This lid closes a robotic mower's sealed housing and carries its controls. Origin: ground under the drive axle, x toward the tail.

- Housing rim at z 134.3, half corners (-328,50) (-290,96) (-215,106) (52,106) (112,58), radius 25; sponge seal; flange 12 wide, its face at z 132.
- 3.9 mm screws at (-335.5,±37) (-315,±77.5) (-195,±113.5) (-120,±113.5) (-52,±113.5) (42,±113.5) (119.5,±35).
- Dial stem, 10 mm, at (-160,0), sealed by a 2 mm O-ring; nine settings 37.5 degrees apart, held by a sprung 5 mm ball at (-186.5,0), with a stop at each end.
- Deck guide rods, 8 mm, at (-126,±61), tops at z 190, to be steadied.
- Panel board, top at z 175.7, holes (-71,±34) (-20,±27); keys at x -62, y ±8.5 and ±25.5; display at (-85,0).
- Three sensor boards, 1.6 thick: undersides at z 174.4, holes (-251.5,±12) and (56.5,±12), sensors at x -257 and 62; underside at z 148.4, holes (-281.5,±12), sensor at x -287.
- Stop plunger, 11 mm, at (-20,0); hinge pins, 4 mm, at (30,±28), z 193.8.
- Rain probes, 3 mm, at (24,±7).
- Grommet for the headlight's leads, hole 10 mm, at (-240,78); breather over a 5 mm hole at (91,44).

Sun, hose jets, 100 N on the stop button. 30,000 a year.

The lid faces sun and carries many bosses, so it is one ASA injection moulding, with slides only for the hinge holes.

Its 3.5 mm wall steps up from a deck at z 150 to a roof at 186, which gives the boards their height. The sides lean 3 degrees to leave the mould. The flange reaches 14 mm past the rim line, and a lip at its edge hangs 2 mm down, to 0.3 mm above the housing's flange, so a jet doesn't strike the sponge directly.

The dial's stem passes a collar that stands 6.5 mm above the dial's pad, clear of standing water. Its 13.3 mm gland leaves 1.65 mm for the 2 mm ring, a squeeze of about 18 %.

The right guide rod enters a round socket. The left one enters a slot 1.2 mm longer along the line of the rods, because two large mouldings won't match in pitch.

Each key has a 14 mm hole under a shallow recess for a covering film. Boards screw to hanging bosses, so no screw pierces the roof.

The model, in build123d:

```python
"""Lid."""

import math
from itertools import pairwise
from build123d import *

MAGNET_X = (-257, 62)
CASE = (3.9, 16, 3.1, 4.4, 8.4)
SMALL = (2.9, 9.5, 2.3, 3.3, 6)
BOARD = 1.6
WALL_FILLET = 1.75
FILLET = 1.2
RIB_FILLET = 0.8
WALL = 3.5
TUB, TUB_R = [(-328, 50), (-290, 96), (-215, 106), (52, 106), (112, 58)], 25
SPLIT_Z = 132
LID_Z = 134.3
FLANGE = 12
LID_SCREWS = [(-335.5, 37), (-315, 77.5), (-195, 113.5), (-120, 113.5), (-52, 113.5), (42, 113.5), (119.5, 35)]
CLIPS = (-200, -150, -100, -56)
CLIP_Y = 81
DECK_Z, ROOF_Z, PAD_Z = 150, 186, 189.5
TOWER = [(-267, 26), (-205, 79), (44, 79), (73, 28)]
DOME_X, DOME_HALF, DOME_Z = (-298, -250), 24, 160  # over the caster's Hall board
PAD_X, PAD_HALF = (-214, -48), 48
RIDGE_X, RIDGE_Z, DIAL_SEAM_X = (-135, -85, -46.5), 197, -106  # ridge round the keys: where it starts, is full high and ends
KEY_FOIL_X, KEY_FOIL_HALF, KEY_X, KEY_PITCH = (-103, -53), 41, -62, 17
KEY_RECESS = 0.6
KEY_HOLE, KEY_LAND = 14, 3  # the foil spans a hole over each key, and is stuck to a land behind it
DISPLAY_X, DISPLAY = -85, (19.6, 51, 8)  # for a 0.56 inch four-digit LED block
PROBE_AT = (24, 7)
PROBE_D = 3
PROBE_GRIP = 7
LID_GROMMET = (-240, 78)
VENT_AT = (91, 44)  # breather, and port of the sounder under it
PANEL_AT = (-51.5, 0, 174.1)
PANEL_HOLES = [(-71, 34), (-20, 27)]
HALL_SENSOR = -7.5
HALL_HOLE = (-2, 12)
CASTER_X = -287
HALLS = [(MAGNET_X[0], 174.4, 0), (MAGNET_X[1], 174.4, 180), (CASTER_X, 148.4, 0)]  # x of each sensor, height and turn of its board
DISC_X = -126
CUT_FLOAT = 4
CUP_TOP = 177.5
GUIDE_Y = 61
GUIDE_D = 8
GUIDE_Z = (90, 190)
GUIDE_SLOT = 1.2  # so much longer than wide is one rod's socket in the lid
DIAL_X = -160
DIAL_R = 34.5
SCALE_R = 43
CLICKS = 9
CLICK = 37.5
STEM_D = 10
STEM_Z = (183.8, 196.2, 205)
STEM_GLAND = (13.3, 3.8)  # bore and depth for the stem's O-ring
GLAND_LEAD_IN = (0.4, 1.3)
DETENT_R, DETENT_Z, DETENT_BALL, LIMIT_R, LIMIT_Z = 26.5, 202.3, 5, 21.5, 199
DETENT_GUIDE = 0.7
DIAL_TURN = CLICK * (CLICKS - 1)
STOP_X = -20
STOP_FOOT = 189.8
PIVOT_X = 30
PIVOT_Z = 193.8
PIVOT_PIN = (4, 12)
ARM_Y, ARM, ARM_END, CHEEK = 28, 4, 40, 3
STOP_SEAT = 197.5
SLEEVE_Z = (194, 204)
PLUNGER_D = 11
GLAND_D = 12.3
GLAND_Z = (197.6, 200.1)


def sides(points):
    """Each place on the left, then on the right."""
    return [(x, way * y, *rest) for way in (-1, 1) for x, y, *rest in points]


def symmetric(points):
    """A closed outline from the corners of its half on +y."""
    return [*((x, -y) for x, y in points), *((x, y) for x, y in points[::-1] if y)]


def peg(x, y, root, tip, d, draft=0.6):
    """A drafted boss, pin or cored hole, d across at its tip."""
    length = abs(tip - root)
    return Solid.make_cone(d / 2 + length * math.tan(math.radians(draft)), d / 2, length, Plane((x, y, root), z_dir=(0, 0, tip - root)))


def rod(x, y, z0, z1, d):
    return Solid.make_cylinder(d / 2, abs(z1 - z0), Plane((x, y, min(z0, z1))))


def set_in(points, inset):
    """Corners that run anticlockwise, with every side moved inward."""
    corners = [Vector(p) for p in points]
    normals = [Vector(0, 0, 1).cross(b - a).normalized() for a, b in pairwise([corners[-1], *corners, corners[0]])]
    return [p + (a + b) * (inset / (1 + a.dot(b))) for p, (a, b) in zip(corners, pairwise(normals))]


def polygon(points, radius=0, inset=0):
    """A face with rounded corners."""
    face = Face(Wire.make_polygon(set_in(points, inset)))
    return face.fillet_2d(radius - inset, face.vertices()) if radius else face


def oblong(x0, x1, half, radius=0, inset=0):
    return polygon([(x0, -half), (x1, -half), (x1, half), (x0, half)], radius, inset)


def drawn(face, z0, z1, draft=1.0):
    """A face at z0, drawn to z1 and narrowing by the draft."""
    face = face.moved(Location((0, 0, z0)))
    face = face if face.normal_at().Z * (z1 - z0) > 0 else -face
    return Solid.extrude_taper(face, (0, 0, z1 - z0), draft) if draft else Solid.extrude(face, (0, 0, z1 - z0))


def turned(profile, x=0, y=0):
    """A solid of revolution about an upright axis, through corners (r, z)."""
    return Solid.revolve(Face(Wire.make_polygon([(r, 0, z) for r, z in profile])), 360, Axis.Z).moved(Location((x, y, 0)))


def block(x0, x1, y0, y1, z0, z1):
    return Solid.make_box(x1 - x0, y1 - y0, z1 - z0, Plane((x0, y0, z0)))


def ruled(*outlines):
    """A solid through outlines of corners."""
    return Solid.make_loft([Wire.make_polygon(points) for points in outlines], ruled=True)


def sharp_edges(shape, low=-math.inf, high=math.inf, way=-1):
    """The inside (-1) or outside (1) corners of a solid that have their middle between two heights."""
    met = {}
    for face in shape.faces():
        for edge in face.edges():
            if low < (edge @ 0.5).Z < high:
                met.setdefault(edge, []).append((face.normal_at(edge @ 0.5), edge % 0.5))
    return ShapeList(edge for edge, pair in met.items() if len(pair) == 2 and way * pair[0][0].cross(pair[1][0]).dot(pair[0][1]) > 0.5)


def corners_at(shape, z, way=-1):
    """Those that lie on one level."""
    return sharp_edges(shape, z - 0.01, z + 0.01, way)


def pilot(x, y, mouth, end, screw):
    """A cored hole for a thread-forming screw, with its lead-in."""
    way = math.copysign(1, end - mouth)
    r = screw[2] / 2
    return turned([(0, mouth - way), (r + 0.5, mouth - way), (r + 0.5, mouth), (r + 0.06, mouth + way * 0.6), (r + 0.06 - abs(end - mouth) / 100, end), (0, end)], x, y)


def eased(solid, way, radius):
    """The solid with the edges of its top (1) or bottom (-1) face rounded."""
    return solid.fillet(radius, solid.faces().sort_by(Axis.Z)[0 if way < 0 else -1].edges())


def rib(a, b, z0, z1, thick=1.8):
    """A drafted rib from a to b, with its root at z0."""
    a, b = Vector(a), Vector(b)
    side = Vector(0, 0, 1).cross(b - a).normalized() * (thick / 2)
    return drawn(polygon([a - side, b - side, b + side, a + side]), z0, z1, 0.7)


def footed(solids, z, radius=RIB_FILLET):
    """Ribs and bosses that stand on a floor at z, with a radius round their roots."""
    floor = block(-500, 500, -500, 500, z - 2 * WALL, z)
    whole = floor.fuse(*solids)
    return whole.fillet(radius, corners_at(whole, z)).cut(floor).solids()


def pad_outline(inset, end=PAD_X[1]):
    face = oblong(PAD_X[0] + inset, end - inset, PAD_HALF - inset)
    face = face.fillet_2d(38 - inset, face.vertices().group_by(Axis.X)[0])
    return face.fillet_2d(12 - inset, face.vertices().group_by(Axis.X)[-1])


def lid_body(inset):
    """The outside of the lid, or its room at that depth."""
    with BuildPart() as body:
        add(eased(drawn(polygon(symmetric(TUB), TUB_R, inset), LID_Z, DECK_Z - inset, 3), 1, 6 - inset))
        add(eased(drawn(polygon(symmetric(TOWER), 20, inset), LID_Z + 5, ROOF_Z - inset, 3), 1, 5 - inset))
        add(eased(drawn(oblong(*DOME_X, DOME_HALF, 8, inset), LID_Z + 6, DOME_Z - inset, 3), 1, 5 - inset))
        add(drawn(pad_outline(inset * 0.6), ROOF_Z - inset - 0.5, PAD_Z - inset, 30))
        add(peg(STOP_X, 0, ROOF_Z - inset - 1, STOP_SEAT - inset, 2 * (14 - inset), 2))
    return body.part


def limit_lug(inner, root, tip, turn=0):
    """A cored sector. The dial has one and the lid one, and they share what the dial's turn leaves of a circle."""
    half = (360 - DIAL_TURN) / 4
    corners = [Vector(r, 0).rotate(Axis.Z, way * half) for r, way in ((inner, -1), (LIMIT_R, -1), (LIMIT_R, 0), (LIMIT_R, 1), (inner, 1))]
    way = math.copysign(1, tip - root)
    return (drawn(polygon(corners, inset=-0.08), root, tip, 0.6) - peg(LIMIT_R - 5, 0, tip + way, root + way, 3.8)).rotate(Axis.Z, turn * 2 * half)


def key_places():
    return [(KEY_X, KEY_PITCH * (k - 1.5)) for k in range(4)]


def display_outline(extra):
    return oblong(DISPLAY_X - DISPLAY[0] / 2, DISPLAY_X + DISPLAY[0] / 2, DISPLAY[1] / 2, 1, -extra)


def lid_pockets():
    """What the outer half of the mould sinks into the lid."""
    ticks = [Location((DIAL_X, 0, 0), 180 - CLICK * k) * block(DIAL_R + 1.5, DIAL_R + 6, -0.6, 0.6, PAD_Z + 1, PAD_Z + 3) for k in range(CLICKS)]
    foil = drawn(oblong(*KEY_FOIL_X, KEY_FOIL_HALF, 6, -0.3), PAD_Z - KEY_RECESS, PAD_Z + 1, 0)
    return [*ticks, foil, drawn(display_outline(2.7), PAD_Z - KEY_RECESS - 1, PAD_Z, 0), peg(DIAL_X - DETENT_R, 0, DETENT_Z + 1, PAD_Z, DETENT_BALL + 0.1, 0.5)]


def key_ridge():
    """Round three sides of the keys; it fades into the pad toward the dial."""
    start, full, end = RIDGE_X
    slope = ruled(*([(start, y, ROOF_Z - 2), (end + 1, y, ROOF_Z - 2), (end + 1, y, RIDGE_Z + 1), (full, y, RIDGE_Z), (start, y, PAD_Z - 0.6)] for y in (-60, 60)))
    ridge = eased(drawn(oblong(start - 20, end, PAD_HALF + 0.5, 12), ROOF_Z - 1, RIDGE_Z, 3), 1, 1.5) & slope
    return ridge - drawn(oblong(start - 20, KEY_FOIL_X[1], KEY_FOIL_HALF, 6, 0.3), PAD_Z - 3, RIDGE_Z + 2, -18)


def ridge_cores(grow=0):
    """Hollow the sides of the ridge from below."""
    y = PAD_HALF - 3.5
    return [rib((DIAL_SEAM_X + 6 - grow, way * y), (KEY_FOIL_X[1] - 1 + grow, way * y), ROOF_Z - WALL - 1, PAD_Z + 1.5 + grow, 2 + 2 * grow) for way in (-1, 1)]


def hall_places():
    return [Location((x, 0, z), turn) * Location((-HALL_SENSOR, 0, 0)) for x, z, turn in HALLS]


def hall_screws():
    return [tuple((place * Location(hole)).position) for place in hall_places() for hole in sides([HALL_HOLE])]


def pivot(way, y=0):
    """A place on the stop button's hinge, with z pointing outward on the left (-1) or right (1)."""
    return Location((PIVOT_X, way * (ARM_Y + y), PIVOT_Z), (-90 * way, 0, 0))


def hinge_blocks():
    """Two cheeks for each arm of the stop button, and between them the pad on which its tail rests."""
    out = (ARM + CHEEK) / 2 + 0.3
    outline = ruled(*([(PIVOT_X - 6, y, ROOF_Z - 2), (ARM_END + 2, y, ROOF_Z - 2), (ARM_END + 1.5, y, PIVOT_Z - 2), (PIVOT_X + 3, y, PIVOT_Z + 5), (PIVOT_X - 3, y, PIVOT_Z + 5),
                       (PIVOT_X - 5.5, y, PIVOT_Z + 2)] for y in (-50, 50)))
    cheeks = [rib((PIVOT_X - 8, y), (ARM_END + 4, y), ROOF_Z - 1, PIVOT_Z + 6, CHEEK) & outline for way in (-1, 1) for y in (way * ARM_Y - out, way * ARM_Y + out)]
    return cheeks + [rib((ARM_END - 1.5, way * ARM_Y - out), (ARM_END - 1.5, way * ARM_Y + out), ROOF_Z - 1, STOP_FOOT, 2.6) for way in (-1, 1)]


def guide_socket(y, slot):
    """Takes the top of a guide rod. The right one is round and locates the lid; the left one is a slot along the line of the rods, and only keeps it from turning."""
    mouth = CUP_TOP + CUT_FLOAT
    profile = [(4.6, CUP_TOP), (4.6, mouth), (4.1, mouth + 0.5), (4.03, GUIDE_Z[1] + 0.5)]
    if not slot:
        return turned([(0, profile[0][1]), *profile, (0, profile[-1][1])], DISC_X, y)
    with BuildPart(mode=Mode.PRIVATE) as socket:
        for r, z in profile:
            with BuildSketch(Plane((DISC_X, y, z))):
                SlotCenterToCenter(slot, 2 * r, rotation=90)
        loft(ruled=True)
    return socket.part


outline, under = symmetric(TUB), ROOF_Z - WALL
board_top = PANEL_AT[2] + BOARD
with BuildPart() as lid:
    add(lid_body(0))
    add(drawn(polygon(outline, TUB_R, -FLANGE - 2), LID_Z, LID_Z + WALL, 2))
    fillet(sharp_edges(lid.part, high=ROOF_Z - 1), WALL_FILLET)
    add(drawn(polygon(outline, TUB_R, -FLANGE - 2) - polygon(outline, TUB_R, -FLANGE + 0.4), SPLIT_Z + 0.3, LID_Z, 0))
    # seam round the dial's plate, ridge round the keys, and fingers that keep the leads against the wall
    add(drawn(pad_outline(3.6, DIAL_SEAM_X + 3.6) - pad_outline(4.4, DIAL_SEAM_X + 3.6), PAD_Z - 0.4, PAD_Z + 1, 0), mode=Mode.SUBTRACT)
    fillet(corners_at(lid.part, ROOF_Z).sort_by_distance((STOP_X, 0, ROOF_Z))[0], FILLET)
    add(footed([key_ridge()], ROOF_Z, FILLET))
    add(lid_body(WALL).fuse(*ridge_cores()), mode=Mode.SUBTRACT)
    add([rib((x + 6, CLIP_Y), (x + 14, CLIP_Y), DECK_Z - 2, LID_Z + 0.5, 2.2) for x in CLIPS[:3]])
    # scale ring, bush for the dial's stem, detent tower and limit lug
    # the ring steps down under the dial's rim, which carries the scar of its gate
    add(turned([(DIAL_R - 3, PAD_Z - 1), (SCALE_R + 0.8, PAD_Z - 1), (SCALE_R - 1.5, PAD_Z + 1.5), (DIAL_R + 0.4, PAD_Z + 1.5), (DIAL_R, PAD_Z + 0.7), (DIAL_R - 2.3, PAD_Z + 0.7)], DIAL_X))
    add(turned([(DIAL_R - 1.5, under + 3), (SCALE_R - 0.5, under + 3), (SCALE_R - 2.8, under + 5), (DIAL_R - 0.5, under + 5)], DIAL_X), mode=Mode.SUBTRACT)
    add([peg(DIAL_X, 0, PAD_Z - 1, STEM_Z[1] - 0.2, STEM_D + 7), peg(DIAL_X, 0, PAD_Z - 1, STEM_Z[0] + 0.2, STEM_D + 6)])
    add(peg(DIAL_X - DETENT_R, 0, PAD_Z - 1, DETENT_Z + DETENT_GUIDE, DETENT_BALL + 3.4))
    add(Location((DIAL_X, 0, 0)) * limit_lug(8.2, PAD_Z - 1, LIMIT_Z + 1.5, 1))
    # sleeve and hinge of the stop button, sockets for the guide rods, bosses for boards and rain probes
    add(peg(STOP_X, 0, STOP_SEAT - 1, SLEEVE_Z[1], PLUNGER_D + 4.6))
    add(hinge_blocks())
    add([peg(DISC_X, way * GUIDE_Y, under + 1, z, GUIDE_D + 5) for way in (-1, 1) for z in (CUP_TOP + CUT_FLOAT, GUIDE_Z[1] + 3)])
    add([peg(x, y, (PAD_Z if x < PAD_X[1] else ROOF_Z) - 2, board_top, SMALL[4]) for x, y in sides(PANEL_HOLES)])
    add([peg(x, y, z + BOARD + 7.5, z + BOARD, SMALL[4]) for x, y, z in hall_screws()])
    add([peg(x, y, under + 1, ROOF_Z - PROBE_GRIP, PROBE_D + 4) for x, y in sides([PROBE_AT])])
    # holes
    top, gland = STEM_Z[1] - 0.2, STEM_GLAND[0] / 2
    add(turned([(0, STEM_Z[0] - 1), (5.6, STEM_Z[0] - 1), (5.6, STEM_Z[0] + 0.2), (5.24, STEM_Z[0] + 0.6), (5.15, top - STEM_GLAND[1]), (gland, top - STEM_GLAND[1]),
                (gland, top - GLAND_LEAD_IN[1]), (gland + GLAND_LEAD_IN[0], top), (0, top)], DIAL_X), mode=Mode.SUBTRACT)
    add(peg(STOP_X, 0, SLEEVE_Z[1] + 1, GLAND_Z[1] - 1, PLUNGER_D + 0.35), mode=Mode.SUBTRACT)
    add([pivot(way) * rod(0, 0, -8, 8, PIVOT_PIN[0] - 0.08) for way in (-1, 1)], mode=Mode.SUBTRACT)
    r = GLAND_D / 2
    add(turned([(0, SLEEVE_Z[0] - 1), (r + 0.4, SLEEVE_Z[0] - 1), (r + 0.4, SLEEVE_Z[0]), (r + 0.03, SLEEVE_Z[0] + 0.6), (r - 0.02, GLAND_Z[1] + 0.3), (0, GLAND_Z[1] + 0.3)], STOP_X), mode=Mode.SUBTRACT)
    add([guide_socket(GUIDE_Y, 0), guide_socket(-GUIDE_Y, GUIDE_SLOT)], mode=Mode.SUBTRACT)
    add([pilot(x, y, board_top, board_top + 8.4, SMALL) for x, y in sides(PANEL_HOLES)], mode=Mode.SUBTRACT)
    add([pilot(x, y, z + BOARD, z + BOARD + 8.4, SMALL) for x, y, z in hall_screws()], mode=Mode.SUBTRACT)
    add([rod(x, y, ROOF_Z - 9, ROOF_Z + 1, PROBE_D + 0.15) for x, y in sides([PROBE_AT])], mode=Mode.SUBTRACT)
    add([rod(KEY_FOIL_X[1] - KEY_LAND - KEY_HOLE / 2, y, PAD_Z - 5, PAD_Z + 1, KEY_HOLE) for _, y in key_places()], mode=Mode.SUBTRACT)
    add(drawn(display_outline(0), PAD_Z - 5, PAD_Z + 1, 0), mode=Mode.SUBTRACT)
    add([rod(x, y, LID_Z - 0.5, LID_Z + 5, CASE[3]) for x, y in sides(LID_SCREWS)], mode=Mode.SUBTRACT)
    add([rod(*LID_GROMMET, DECK_Z - 5, DECK_Z + 1, 10), rod(*VENT_AT, DECK_Z - 5, DECK_Z + 1, 5)], mode=Mode.SUBTRACT)
    for pocket in lid_pockets():
        add(pocket, mode=Mode.SUBTRACT)

result = lid.part
```
